Under the forearm shell of a child's prosthetic hand, something must spread a load of up to 126 N that presses mostly at the shell's front edge, against bare and sweaty skin. Taking the wrist axis as datum, the shell's roof runs from 19 to about 100 mm back and is 21 mm above the axis with 24 mm shoulder radii, its side walls reach forward to the wrist as two arms, are 51 mm apart there and open by 6.5° each from 16 mm back, down to a rim 8 mm below the axis, and strap slots run through both walls from about 32 to 88 mm back, up to about 10 mm above the axis on the inside. The wrist is 44 mm wide, and 30 are needed a year.

The lining follows the load. I use firm self-adhesive foam, cut flat from sheet and pressed into the shell, so it needs no other fastening. It must be a closed-cell grade sold for wear on skin, since open cells would soak up sweat.

It is 3 mm thick, because the shell is 51 mm wide at the front and the wrist 44 mm: two layers leave 45 mm.

The main part runs 78 mm back under the roof and the upper half of the shoulders and widens with the shell. It stops above the slots, so the strap runs free.

The front 13 mm also goes down both sides, to 1 mm above the rim. That lines the walls beside the roof's front edge, where the shell presses hardest and the walls have hardly begun to open, and it ends before the slots begin. The arms ahead of it stay bare, with 3.5 mm between each and the wrist.

CAD program (build123d, mm):

```python
"""Gauntlet pad."""

import math
from build123d import *

RIM = -8
ARM_IN = 25.5
CUFF_ROOF = 21
CUFF_ROOF_R = 24
TAPER_FROM, TAPER = -16, 6.5
CUFF_FOAM = 3


def cos(degrees):
    return math.cos(math.radians(degrees))


def across(y):
    """The plane across the hand at y; its own axes are x and z, and it faces the elbow."""
    return Plane.XZ.offset(-y)


TAPERED_WALL = Pos(0, TAPER_FROM, 0) * Rot(0, 0, TAPER)  # its y runs along the gauntlet's thumb-side wall
WALL_AT = ARM_IN * cos(TAPER)
PAST_MIDDLE = -15  # lines along a tapered wall reach so far, and are cut off in the middle
CUFF_PAD_ENDS = [[[(PAST_MIDDLE, CUFF_ROOF - CUFF_FOAM / 2, 0), (WALL_AT - CUFF_FOAM / 2, CUFF_ROOF - CUFF_FOAM / 2, CUFF_ROOF_R - CUFF_FOAM / 2),
                   (WALL_AT - CUFF_FOAM / 2, RIM + 1, 0)]]] * 2
CUFF_PAD_STRIPS = [(-81, -3, 0.62), (-16, -3, 1)]  # it leaves the strap slots open


def sheet_run(line, strips, thickness, place):
    """Strips of sheet along one middle line, on the thumb's side."""
    with BuildPart(mode=Mode.PRIVATE) as run:
        for start, end, share in strips:
            with BuildSketch(Plane(place * across(end).location)):
                with BuildLine(mode=Mode.PRIVATE) as middle:
                    FilletPolyline(*(corner[:2] for corner in line), radius=[corner[2] for corner in line[1:-1]])
                path = middle.wire().trim(0, share)
                sweep(Edge.make_line(path @ 0 - Vector(0, thickness / 2), path @ 0 + Vector(0, thickness / 2)), path=path)
            extrude(amount=end - start)
        if line[0][0] == PAST_MIDDLE:
            split(bisect_by=Plane.YZ)
    return run.part


ends = CUFF_PAD_ENDS
strips = CUFF_PAD_STRIPS
thickness = CUFF_FOAM
place = TAPERED_WALL

with BuildPart(mode=Mode.PRIVATE) as sheet:
    for first, lines in enumerate(ends):
        for crossings, line in enumerate(lines, first):
            run = sheet_run(line, strips, thickness, place)
            add(run.mirror(Plane.YZ) if crossings % 2 else run)

result = sheet.part
```
